We need a plate to close the outer end of a 200 V wiring housing on a robot tool changer, and to carry its cable connector. Measure from the middle of the housing's end face, which is 144 × 60 mm with an opening of 120 × 52 mm. The housing is of black anodised aluminium and can be tapped to suit, and a gasket goes between.

The bought connector has a flange of 113 × 44 mm with four 4.5 mm holes, 103 × 32 mm apart, and needs a cut-out of 82 × 35 mm. Its levers reach 26.7 mm above and below its own middle, and must stay below the housing's top edge, at +30.

The mating plane lies at -30. When the tool is on, the levers of its connector reach up to -27.3, and we want 3 mm between the two sets. The plate must be reliably earthed to the housing. Hoods are plugged by hand.

With the connector in the middle, its levers would pass those of the tool's connector by only 0.6 mm. Cut-out and flange holes are therefore moved up by 3 mm. That gives 3.6 mm between the levers and still keeps the upper ones 0.3 mm under the housing's top edge.

The plate is flat, so it is laser-cut from 4.76 mm 6061. That thickness takes an M4 countersunk head with about 2.4 mm of straight hole left under it. At 142 × 58 mm it stays 1 mm inside the housing's outline all round.

The connector's four holes are countersunk on the inner side, where the heads lie flush, away from the wires. Four more holes, 130 × 46 mm apart, hold the plate to the housing. They are countersunk on the outside and clear the flange by about 4 mm.

These four countersinks are masked when the plate is anodised black. The housing's four M4 threads must be bare too, so they are tapped after it is anodised, or plugged for it. The screws then make the earth bond.

The model, in OpenSCAD:

```openscad
// Master end plate, for the robot's half of the changer.
//
// The origin is the middle of the plate's outer face; y points up, and z out of the housing.

$fn = 96;
eps = 0.01;

CLEARANCE = 4.5;  // M4
COUNTERSINK = 9.2;
MODULE_W = 144;
RIM = 60;
END_PLATE_INSET = 1;
END_PLATE_R = 1;
END_SCREW_EDGE = 6;
END_PLATE_T = 4.76;  // 3/16 in plate
CONNECTOR_SHIFT = 3;  // from the middle of the end plate; coupled, the lever studs stand 3.6 apart
HAN_HOLES = [103, 32];  // bolts with nuts
HAN_CUTOUT = [82, 35];
HAN_R = 4;

END_PLATE = [MODULE_W - 2 * END_PLATE_INSET, RIM - 2 * END_PLATE_INSET];
END_SCREWS = [for (size = END_PLATE) size - 2 * END_SCREW_EDGE];

module grid(size) {
    for (i = [-1, 1], k = [-1, 1])
        translate([i * size[0] / 2, k * size[1] / 2])
            children();
}

module rounded_rectangle(size, r) {
    offset(r = r)
        square([size[0] - 2 * r, size[1] - 2 * r], center = true);
}

module sunk(d, depth) {
    translate([0, 0, -depth - eps])
        cylinder(d = d, h = depth + 2 * eps);
}

module countersunk(d) {
    translate([0, 0, -d / 2])
        cylinder(r1 = 0, r2 = d / 2 + eps, h = d / 2 + eps);
}

module screw_hole() {
    sunk(CLEARANCE, END_PLATE_T);
    countersunk(COUNTERSINK);
}

difference() {
    translate([0, 0, -END_PLATE_T])
        linear_extrude(height = END_PLATE_T)
            difference() {
                rounded_rectangle(END_PLATE, END_PLATE_R);
                translate([0, CONNECTOR_SHIFT])
                    rounded_rectangle(HAN_CUTOUT, HAN_R);
            }

    // connector screws, countersunk from inside the housing
    translate([0, CONNECTOR_SHIFT, -END_PLATE_T])
        grid(HAN_HOLES)
            mirror([0, 0, 1])
                screw_hole();

    // end screws, countersunk from outside
    grid(END_SCREWS)
        screw_hole();
}
```
